A servo in a drone's right wing goes in and out through a hole in the lower skin, closed by a cover. This frame surrounds the hole from inside and holds both. Positions are in mm from the point where the servo's output shaft leaves its case.

- Hole in the skin: 70 along the span, 58 fore and aft, its middle 11 inboard and 10 aft. The skin's inner face curves, from about 13 below the shaft in front to about 10 behind.
- Servo: 36 x 40 x 15. Its two lugs, 12 x 7 x 2, are level with the shaft, 18 inboard, 13.5 forward and 33.5 aft. Each takes a 2.2 tapping screw from below.
- Cover: flush with the skin, with four 2.2 tapping screws at 41 inboard and 19 outboard, 13 forward and 33 aft.
- Stalled, the servo gives 2 N m, and 91 N fore and aft at its arm, 22 below the shaft and 8 outboard.
- Annual quantity: 100.

The lower face must follow a curved skin while the servo's seats stay level with its shaft. That is awkward to mill and too rare to mould, so the frame is sintered in PA12.

It is a ring 4 mm wide. Three of those lap the skin, for glue, and one stands inside the hole as a ledge under the cover's edge. It rises to 3 mm below the shaft, so it is about 7 to 10 mm high and stiffens a skin that has just lost a large hole. At each corner it thickens to a 9 x 10 mm boss for a cover screw.

Two blocks reach in above the servo's lugs, which are screwed up against them from below. The screws are 47 mm apart, so a stalled servo's 2 N m pulls one with 43 N, and presses the other's lug on its block. The 91 N at the arm adds 46 N fore and aft on each screw and, since it acts 26 mm outboard of them, 50 N along the span: about 80 N in all on the pulled one. The 12 x 4 mm foot of its block then bears about 20 MPa, under half the strength of sintered PA12, about 45 MPa. Every screw hole is a 1.8 mm pilot, in which a tapping screw forms its own thread.

CAD program (CadQuery, mm):

```python
"""Starboard servo frame, as it lies in the aircraft.

x runs to port (here inboard) from the aircraft's middle, y aft from the wing's leading edge at the root, z up from the chord plane.
The servo's output shaft leaves its case at (-745, 158, 5.5).
"""

import math
import cadquery as cq

SIDES = (1, -1)                   # port, starboard
BOND = 0.08
PILOT = {2.2: 1.8, 2.9: 2.3}      # for thread-forming screws
WING = ((570, 15.5, 292), (660, 22, 284.5), (800, 37, 273), (900, 53, 264), (995, 75, 256), (1070, 106, 248), (1127, 140, 241), (1170, 184, 236), (1205, 227, 233))
WING_FOIL, CREST = (0.15, 0.04), 0.4                           # thickness and camber, and the camber's share of the chord: NACA 4415
AILERON_HINGE = (218, 5.5)        # y, z
AILERON_SERVO_X = 745
SERVO, SERVO_AXIS, SERVO_LUG = (36, 40, 15), 10, (12, 7, 2)
PUSHROD_L = 60
BAY = (70, 58)
BAY_AT = (-11, 10)
BAY_LAP = 3
BAY_SCREWS = (60, 46)


def faired(rows):
    """The rows as a smooth function of a share, 0 to 1, of the way through them."""
    steps = [math.hypot(b[0] - a[0], 3 * (b[1] - a[1]), 3 * (b[2] - a[2])) for a, b in zip(rows, rows[1:])]
    run = [sum(steps[:k]) for k in range(len(rows))]
    rates = [[(v - u) / h for u, v in zip(a, b)] for a, b, h in zip(rows, rows[1:], steps)]
    slopes = [rates[0], *rates]
    for _ in range(30):       # relaxed until the curvature is the same on both sides of each row
        inner = [[(3 * (p * k + q * h) - k * u - h * v) / (2 * (h + k)) for p, q, u, v in zip(a, b, before, after)]
                 for a, b, h, k, before, after in zip(rates, rates[1:], steps, steps[1:], slopes, slopes[2:])]
        first, last = ([(3 * p - u) / 2 for p, u in zip(rates[k], inner[k])] for k in (0, -1))
        slopes = [first, *inner, last]

    def row(share):
        k = sum(start <= share * run[-1] for start in run[1:-1])
        t, h = (share * run[-1] - run[k]) / steps[k], steps[k]
        return [(1 + 2 * t) * (1 - t) ** 2 * a + t * (1 - t) ** 2 * h * p + t * t * (3 - 2 * t) * b + t * t * (t - 1) * h * q
                for a, b, p, q in zip(rows[k], rows[k + 1], slopes[k], slopes[k + 1])]
    return row


def grown(surface, s, t, grow):
    """The point (s, t) of a surface, moved out along its normal."""
    step = 1e-4
    normal = (surface(s + step, t) - surface(s - step, t)).cross(surface(s, t + step) - surface(s, t - step))
    return surface(s, t) + normal.normalized() * grow


DIP, TRAIL_GAP = 0.3, 0.05        # each side's mould line runs on past the seam at the nose, and ends just clear of it at the trailing edge


def foil(lead, trail, side, q):
    """A point of the wing's mould line: y, and height from the seam. q is the root of the share of the chord."""
    thickness, camber = WING_FOIL
    chord, share = trail - lead, q * q
    form = 5 * thickness * (0.2969 * q - 0.126 * share - 0.3516 * share ** 2 + 0.2843 * share ** 3 - 0.1036 * share ** 4)
    arch = 1 - ((share - CREST) / (CREST if share < CREST else 1 - CREST)) ** 2
    return lead + chord * share, chord * (form + side * camber * arch) - DIP + (DIP + TRAIL_GAP) * share


def foil_sheet(side, grow):
    """A smooth face through the wing's upper or lower side, grown from its mould line."""
    wing = faired(WING)

    def surface(s, q):
        x, lead, trail = wing(s)
        return cq.Vector(x, *foil(lead, trail, side, q))

    count, lines = 32, []
    for i in range(count + 1):
        points = [grown(surface, i / count, 1.01 * (0.4 * k / 30 + 0.6 * (k / 30) ** 2), grow) for k in range(31)]
        lines.append([cq.Vector(surface(i / count, 0).x if i in (0, count) else p.x, p.y, side * p.z) for p in points])
    return cq.Face.makeSplineApprox(lines, tol=0.008, minDeg=3, maxDeg=3)


def grid(size, at=(0, 0)):
    """The four corners of a rectangle."""
    return [(at[0] + i * size[0] / 2, at[1] + j * size[1] / 2) for i in SIDES for j in SIDES]


SERVO_LUG_AT = [(-SERVO[0] / 2, -SERVO_AXIS - SERVO_LUG[1] / 2), (-SERVO[0] / 2, SERVO[1] - SERVO_AXIS + SERVO_LUG[1] / 2)]
BAY_SCREW_AT = grid(BAY_SCREWS, BAY_AT)
WING_SERVO = (AILERON_SERVO_X, AILERON_HINGE[0] - PUSHROD_L, AILERON_HINGE[1])


def bay(servo, grow=0):
    """The bay's rounded outline, as a block that reaches down through the lower skin."""
    x, y, z = servo
    return (
        cq.Workplane("XY", origin=(x + BAY_AT[0], y + BAY_AT[1], z - 3))
        .rect(BAY[0] + 2 * grow, BAY[1] + 2 * grow)
        .extrude(-30)
        .edges("|Z")
        .fillet(4 + grow)
    )


def servo_frame(servo):
    """Bonded inside the lower skin round the bay: two lugs for the servo, and four bosses for the cover."""
    x, y, z = servo
    bosses = (
        cq.Workplane("XY", origin=(x, y, z - 3))
        .pushPoints(grid((BAY_SCREWS[0] + 3, BAY_SCREWS[1] + 4), BAY_AT))
        .rect(9, 10)
        .extrude(-30)
        .edges("|Z")
        .fillet(3)
    )
    frame = bay(servo, BAY_LAP).cut(bay(servo, -1)).union(bosses)
    frame = frame.split(foil_sheet(-1, -BOND)).solids(">Z")

    for (u, v), way in zip(SERVO_LUG_AT, (-1, 1)):
        lug = cq.Workplane("XY", origin=(x + u, y + v + way * 2.75, z + SERVO_LUG[2] / 2)).box(
            SERVO_LUG[0], 11.5, 5, centered=(True, True, False)
        )
        foot = cq.Workplane("XY", origin=(x + u, y + v + way * 6.5, z - 4)).box(
            SERVO_LUG[0], 4, 6, centered=(True, True, False)
        )
        frame = frame.union(lug).union(foot)

    pilots = (
        cq.Workplane("XY", origin=(x, y, z))
        .pushPoints([*SERVO_LUG_AT, *BAY_SCREW_AT])
        .circle(PILOT[2.2] / 2)
        .extrude(30, both=True)
    )
    return frame.cut(pilots)


result = servo_frame(WING_SERVO).mirror("YZ")
```
